A safety laser scanner looks out through an open slot in a robot's end cover. Close the body round the scanner's head, so that fingers and litter stay out and the beam stays free.

Datum: where the scanner's vertical axis crosses its beam plane; x outward, z up (mm).
- Head: a cone, 46 diameter at z -18, widening to 58 at z 20. The 80 mm square body starts above it.
- Cover: its inner face crosses the beam plane at x 34 and leans 23.4°, lower edge toward the scanner. The slot in it is 220 wide and 22 high, centred on the beam.
- A camera's top lies at z -28, and a bracket at x -24.
- Beam: free over at least 140°, with 9 mm above and below it.
- The cover comes off outward along x with this part on it; the scanner stays.
- No load beyond a poking finger. 300 a year.

The hood travels with the cover, so it can't encircle the head. It is a flat funnel with U-shaped throats that are open toward the body and slide over the head from outside.

Inside it is 22 mm high, 11 mm each side of the beam. It flares from 60 mm at the scanner's axis to 222 mm within 22 mm, so the slot sets the view and not the hood. The head tapers, so the throat is 60 mm wide in the roof and 52 mm in the floor, about 2 mm clear of the cone at both levels.

A lip reaches 7 mm beyond the slot all round and is bonded to the cover's inner face, cut to its lean. A 20 mm notch in the lip's lower edge keeps it off the head's tip.

With 2 mm walls, a flare and a sloping lip, this would need a costly mould; 300 a year are printed in black nylon.

The part in OpenSCAD (millimetres):

```openscad
// Scan hood. Bonded behind the open slot, it slides over the scanner's head and keeps fingers and litter out of the body; nothing stands in the beam.
// The origin is the middle of the robot's body; the scanner's axis crosses its beam plane at x 344, z -139.

$fn = 96;
eps = 0.01;

LENGTH = 800;
HEIGHT = 550;
CLEARANCE = 25;  // under the covers
MID = CLEARANCE + HEIGHT / 2;
FACET_X = 78;
FACET_Z = 180;
WALL = 3;
TUBE = 20;
HOOP_X = [-308, 188, 308];
FRAME_X = HOOP_X[2] + TUBE / 2;
SCAN_SLOT = [220, 22, 49];
PANE_LAP = 7;
HOOD_T = 2;
HOOD_THROATS = [52, 60];
HOOD_FLARE = 22;
HOOD_NOTCH = 20;
HOOD_Z = [150, 172];
SCANNER_AXIS = 26;

w = SCAN_SLOT[0];
h = SCAN_SLOT[1];
down = SCAN_SLOT[2];
low = HOOD_Z[0] - MID;
high = HOOD_Z[1] - MID;
axis = FRAME_X + SCANNER_AXIS;

// lower facet of an end cover: x runs across the robot, y up the facet, z outwards
module on_facet() {
    translate([LENGTH / 2, 0, FACET_Z - HEIGHT / 2])
        rotate([0, atan2(FACET_X, FACET_Z), 0])
            rotate([90, 0, 90])
                children();
}

module rounded(size, radius) {
    offset(r = radius) offset(delta = -radius) square(size, center = true);
}

// back lengthens the narrow end along its slanted sides
module funnel(back = 0) {
    throat = HOOD_THROATS[1] / 2;
    mouth = w / 2 + 1;
    y = throat - back * (mouth - throat) / HOOD_FLARE;
    polygon([
        [axis - back, -y],
        [axis + HOOD_FLARE, -mouth],
        [LENGTH / 2, -mouth],
        [LENGTH / 2, mouth],
        [axis + HOOD_FLARE, mouth],
        [axis - back, y]
    ]);
}

// round end on the scanner's axis, open towards the body
module throat_slot(throat) {
    hull()
        for (x = [axis - throat, axis])
            translate([x, 0]) circle(d = throat);
}

difference() {
    union() {
        translate([0, 0, low - HOOD_T])
            linear_extrude(high - low + 2 * HOOD_T)
                offset(delta = HOOD_T) funnel(HOOD_T);
        on_facet()
            translate([0, -down, -WALL - HOOD_T])
                linear_extrude(HOOD_T + eps)
                    rounded([w + 2 * PANE_LAP, h + 2 * PANE_LAP], 3);
    }

    translate([0, 0, low])
        linear_extrude(high - low) funnel();

    levels = [low - HOOD_T - eps, low];
    for (i = [0, 1])
        translate([0, 0, levels[i]])
            linear_extrude(high + HOOD_T + eps - levels[i])
                throat_slot(HOOD_THROATS[i]);

    // keeps the lip off the head's tip
    translate([axis, -HOOD_NOTCH / 2, low - HOOD_T - PANE_LAP])
        cube([LENGTH / 2 - axis, HOOD_NOTCH, PANE_LAP]);

    // everything beyond the inside of the cover's facet
    on_facet()
        translate([-w, -w, -WALL])
            cube([2 * w, 2 * w, w]);
}
```
